This part joins a 70 mm² copper conductor to the probe of a 200 A elbow, at right angles. Counting from the probe's axis, a soft conductive pocket, 16.5 mm across and closed 10 mm above, must grip the head. Below 28 mm the bore widens from 19.5 mm to 23 mm at 74 mm, and there the cable's insulation begins. The probe has a 12.7 mm shoulder that must seat fully, 5 to 6 mm from the cable's axis, and a 3/8-16 stud threaded from 2.5 to 11.5 mm beyond it. It is tightened to 13.5 N·m. Crews crimp the conductor on site with standard dies and may fit the part either way round. Nowhere should there be less copper than in the conductor. 50,000 a year.

Copper throughout avoids a mixed-metal joint with the conductor. The part is turned from 17.46 mm bar, so the soft pocket stretches by 1 mm to grip it.

Flats 11.5 mm apart are the main choice. Each is 13.1 mm wide on this bar, so the 12.7 mm shoulder seats whole, 5.75 mm from the axis. The thread runs right through, so either flat will do, and 9 mm of it engages. At 13.5 N·m the stud pulls about 7.1 kN, some 53 MPa of shear if half the thread's cylinder carries it. Hard-drawn bar bears that, as it yields in shear above 100 MPa, but annealed copper yields near 40 MPa, so the head must stay hard. Beside the hole 75 mm² of copper is left.

The barrel is 16.5 mm outside with an 11.5 mm bore, 46 mm deep, which are the DIN 46235 diameters for 70 mm² and suit common dies. Its wall has 110 mm². Only the barrel is annealed, with the head clamped in cooled jaws, so that it crimps without cracking, and the whole part is tinned against corrosion.

The model, in build123d:

```python
"""Lug."""

from build123d import *

EDGE_R = 1.5
LUG_D, LUG_TOP, FLAT_Z = 17.462, 10, -10  # 11/16 inch bar
FLATS = 11.5  # either flat seats the probe's whole shoulder
BARREL_Z, BARREL_D, BARREL_BORE, BARREL_DEPTH = -74, 16.5, 11.5, 46  # annealed, with the diameters of DIN 46235, before crimping
CRIMP_Z, CRIMP_TAPER = BARREL_Z + BARREL_DEPTH, 1
PROBE = Location((-FLATS / 2, 0, 0), (0, -90, 0))
THREAD_D = 9.525
BREAK = 0.5
DRILL_POINT = 0.18  # of the diameter, at 140 degrees


def half_section(corners):
    """A face on the XZ plane through corners (x, z) or (x, z, fillet)."""
    with BuildSketch(Plane.XZ) as half:
        with BuildLine():
            Polyline([c[:2] for c in corners], close=True)
        make_face()
        for x, z, radius in (c for c in corners if len(c) == 3):
            fillet(half.vertices().sort_by_distance((x, z, 0))[0], radius)
    return half.sketch


def turned(axis, *corners):
    with BuildPart() as body:
        revolve(half_section(corners).faces(), axis)
    return body.part


def drilled(d, mouth, floor):
    """A blind hole along Z."""
    point = DRILL_POINT * (d if floor > mouth else -d)
    return turned(Axis.Z, (0, mouth), (d / 2, mouth), (d / 2, floor), (0, floor + point))


with BuildPart() as lug:
    add(turned(Axis.Z, (0, BARREL_Z), (BARREL_D / 2, BARREL_Z), (BARREL_D / 2, CRIMP_Z), (LUG_D / 2, CRIMP_Z + CRIMP_TAPER),
               (LUG_D / 2, LUG_TOP), (0, LUG_TOP)))
    add(drilled(BARREL_BORE, BARREL_Z, CRIMP_Z), mode=Mode.SUBTRACT)
    chamfer(lug.edges().group_by(Axis.Z)[0], BREAK)
    chamfer(lug.edges().group_by(Axis.Z)[-1], EDGE_R)
    with BuildSketch(Plane.XY.offset(FLAT_Z)), GridLocations(FLATS + LUG_D, 0, 2, 1):
        Rectangle(LUG_D, LUG_D)
    extrude(amount=LUG_TOP - FLAT_Z, mode=Mode.SUBTRACT)
    with Locations(PROBE):
        Hole(THREAD_D / 2)

result = lug.part
```
